Needed: the left side wall of a mower deck, ahead of the opening where the grass leaves. 40 a year.

Positions in mm, y rearward from the deck's front left corner, z above ground:
- Deck plate: underside at z 145; its left edge is flush with this wall's outer face.
- Front skirt: meets the wall at y 0, lower edge at z 91.
- Rear skirt: inner face at y 366. Between it and this wall at least 140 mm must stay open.
- Blade: a 370 mm circle whose leftmost point is at y 176, 10 mm inside the deck plate's edge. Underside at z 101.
- A roller's arm is fixed to the outer face, from y 0 to 89, and brings in up to 270 N.
- Users may fit a discharge chute with an M6 screw near the opening.

Wet grass and stones.

The wall has to cover the blade where it comes nearest to the side, then stop early enough to let the grass out. At 212 mm long it reaches 36 mm past the blade's leftmost point and leaves an opening of 154 mm.

It is a flat strip of 3 mm S235, laser cut, welded under the deck plate and powder coated with the deck. With its outer face flush with the plate's edge, 7 mm remain between its inner face and the blade. The height of 54 mm runs from the deck plate down to z 91, level with the front skirt and 10 mm below the blade.

The lower rear corner is free, so it is rounded by 4 mm. A 6.6 mm hole, 9 mm from the rear edge and at z 130, takes the chute's screw.

The blade sets this hole's height. In the corner, at z 100, it would be level with the blade, which passes 9 mm from the inner face there; an M6 x 16 screw put in from outside through a 2 mm chute stands 16 - 2 - 3 = 11 mm inside and would be struck. The blade's raised wings reach z 115, and a nut round the hole at z 130 reaches down to z 124, so screw and nut clear them by 9 mm or more whichever way round they are fitted.

The part in CadQuery (millimetres):

```python
"""Left deck side."""

import cadquery as cq

CLEAR = {3: 3.4, 4: 4.5, 5: 5.5, 6: 6.6, 8: 9, 10: 11}  # clearance holes
PLATE = 3
DECK_Z = 148
DECK_LOW_Z = 91
CHUTE_Y = 550
CHUTE_SCREW_Z = 130  # keeps screw and nut above the blade's raised wings, which reach z 115
DECK_FRONT = [(371, 338), (270, 328), (180, 290), (-130, 209), (-215, 209), (-371, 226)]


def deck_side(length):
    """Origin on the ground below the deck's front corner, x from the middle of the wall's thickness."""
    return (
        cq.Workplane("XY", origin=(0, 0, DECK_LOW_Z))
        .box(PLATE, length, DECK_Z - PLATE - DECK_LOW_Z, centered=(True, False, False))
        .edges("|X and >Y and <Z")
        .fillet(4)
    )


length = CHUTE_Y - DECK_FRONT[0][1]
side = (
    deck_side(length)
    .faces(">X")
    .workplane(origin=(0, 0, 0))
    .pushPoints([(length - 9, CHUTE_SCREW_Z)])  # for a chute
    .hole(CLEAR[6])
)

result = side
```
